When a welding table comes back to level, something on its tilt gear has to press the limit switch. Design that something.

The gear is a half wheel, 40 mm thick, with a flat top edge. Measure backward from the tilt axis along that edge, which ends at 346 mm in a tooth gap; the tooth tips reach 360 mm. Two M8 threads are possible in the middle of its thickness, anywhere from 260 to 320 mm. The switch's roller is 18 mm in diameter and 6 wide. Its centre is at 389 mm as it trips, and it lies 4 to 10 mm in from the gear's inner face. The striker comes down on it from above, and the roller drifts a little along it as its lever swings. The force is only what a switch lever needs. The striker may reach 440 mm. Screw heads should not stand up. 120 a year.

The roller sits 29 mm beyond the teeth, so a flat bar screwed to the gear's top edge and running out over it is enough. It starts 250 mm from the axis and ends at 422: 172 mm in all, with 62 past the tooth tips. The roller's centre therefore has 33 mm of bar beyond it for its drift.

It is as wide as the gear is thick, 40 mm, so the off-centre roller stays fully under it.

Two countersunk M8 screws, at 270 and 315 mm, keep it from swivelling. Their heads sink about 4.5 mm, and in 8 mm plate that leaves 3.5 mm beneath them. The switch's force is no load for such a bar, so it is plain S235, laser-cut, countersunk and painted.

The model, in CadQuery:

```python
"""Level striker."""

import cadquery as cq

CLEAR = {4: 4.5, 6: 6.6, 8: 9, 10: 11, 12: 13.5, 16: 17.5, 20: 22}
SECTOR_T = 40
STRIKER_T, STRIKER_SCREW = 8, 8
LEVEL_STRIKER_FROM, LEVEL_STRIKER_TO, LEVEL_STRIKER_SCREWS = -422, -250, (-315, -270)

striker = (
    cq.Workplane("XY", origin=(LEVEL_STRIKER_FROM, 0, 0))
    .box(LEVEL_STRIKER_TO - LEVEL_STRIKER_FROM, SECTOR_T, STRIKER_T, centered=(False, True, False))
    .faces(">Z")
    .workplane(origin=(0, 0, STRIKER_T))
    .pushPoints([(x, 0) for x in LEVEL_STRIKER_SCREWS])
    .cskHole(CLEAR[STRIKER_SCREW], 2 * 1.12 * STRIKER_SCREW, 90)  # ISO 10642
)

result = striker
```
